Liquid joints hang inside a synthesizer's cabinet, above its electronics. Whatever leaks from them must leave through the rear panel. Datum: the panel's inner face, at the middle one of three screw holes, mm.

- M4 x 10 screws come through the 1.5 thick panel at x 0 and ±80.
- A drain hole of 16 in the panel, at x 46 on the same level, takes a G1/8 hose barb.
- Joints lie from x −87 to 69, 3 to 27 in front of the panel; tube bends hang out to 47. Leaks may also run down the panel.
- A sponge strip on the panel, 188 long, 6 high and 2 thick, spans 7 to 13 above the datum. It seals when squeezed to 1.3, which takes about 80 N.
- Room: 19 above and 14 below the datum; 97 to the right.
- Acetonitrile, dichloromethane, acids. 40 a year.

A folded or glued tray has seams over live electronics, so this one is milled from solid PP plate. PP takes brief contact with these leaks as long as they drain.

It is 188 x 66 x 21 mm. The pan inside is 180 x 49 mm and reaches 62 mm from the panel, past the tube bends.

The rear wall is 13 mm thick, because it holds the threads: M4 drillings about 11 mm deep that don't break through into the pan. The barb's G1/8 drilling does break through. It dips 2.4 mm below the pan's floor, so little liquid stays behind.

A step 1.3 mm deep along the top of the rear face sets the sponge's squeeze when the tray meets the panel. The wall's top is 2 mm lower between the ends, so leaks running down the panel flow into the pan and not round the sides.

CAD program (OpenSCAD, mm):

```openscad
// Drip tray. A seamless pan under every liquid joint in the cabinet, which drains through the rear panel. Its origin is the middle of its lower rear edge.

$fn = 96;
eps = 0.01;

// Threads: [d, core]
M4 = [4, 3.3];
G18 = [9.73, 8.8];  // G1/8, ISO 228
DRILL_POINT = 140;
JIG_POINT = 118;
LEAD_IN = 0.3;
DRIP_TRAY = [188, 66, 21];
DRIP_WALL = 4;
DRIP_BACK = 13;
DRIP_FLOOR = 6;
DRIP_LEDGE = 2;
DRIP_CORNER = 6.5;
DRIP_SCREWS_X = [-80, 0, 80];
// Tapped holes: [thread, tap, drill]
DRAIN_X = 46;
DRAIN = [G18, 8, DRIP_BACK + 1];
DRAIN_Z = DRIP_FLOOR + 2;
DRIP_SCREW = [M4, 9.6, 10.7];
GASKET_H = 6;
GASKET_SEAT = 1.3;

length = DRIP_TRAY[0];
depth = DRIP_TRAY[1];
height = DRIP_TRAY[2];
inside = length - 2 * DRIP_WALL;

// A blind tapped hole below z = 0, with a lead-in, and the drill's point.
module tapped_hole(hole, angle = DRILL_POINT) {
    major = hole[0][0] / 2;
    core = hole[0][1] / 2;
    tap = hole[1];
    drill = hole[2];
    point = core / tan(angle / 2);
    rotate_extrude()
        polygon([
            [0, eps], [major + LEAD_IN, eps], [major + LEAD_IN, 0],
            [major, -LEAD_IN], [major, -tap], [core, -tap],
            [core, -drill], [0, -drill - point]
        ]);
}

module drip_tray_back(x) {
    translate([x, 0, DRAIN_Z]) rotate([-90, 0, 0]) children();
}

module rounded_rectangle(size, r) {
    offset(r = r)
        translate([r, r])
            square([size[0] - 2 * r, size[1] - 2 * r]);
}

difference() {
    translate([-length / 2, -depth, 0])
        cube(DRIP_TRAY);

    translate([-inside / 2, -depth + DRIP_WALL, DRIP_FLOOR])
        linear_extrude(height)
            rounded_rectangle([inside, depth - DRIP_BACK - DRIP_WALL], DRIP_CORNER);

    // leads what runs down the panel into the pan
    translate([-inside / 2, -DRIP_BACK - DRIP_CORNER, height - DRIP_LEDGE])
        cube([inside, DRIP_BACK + DRIP_CORNER + eps, DRIP_LEDGE + eps]);

    translate([-length / 2 - eps, -GASKET_SEAT, height - GASKET_H])
        cube([length + 2 * eps, GASKET_SEAT + eps, GASKET_H + eps]);

    for (x = DRIP_SCREWS_X)
        drip_tray_back(x) tapped_hole(DRIP_SCREW);

    drip_tray_back(DRAIN_X) tapped_hole(DRAIN, angle = JIG_POINT);
}
```
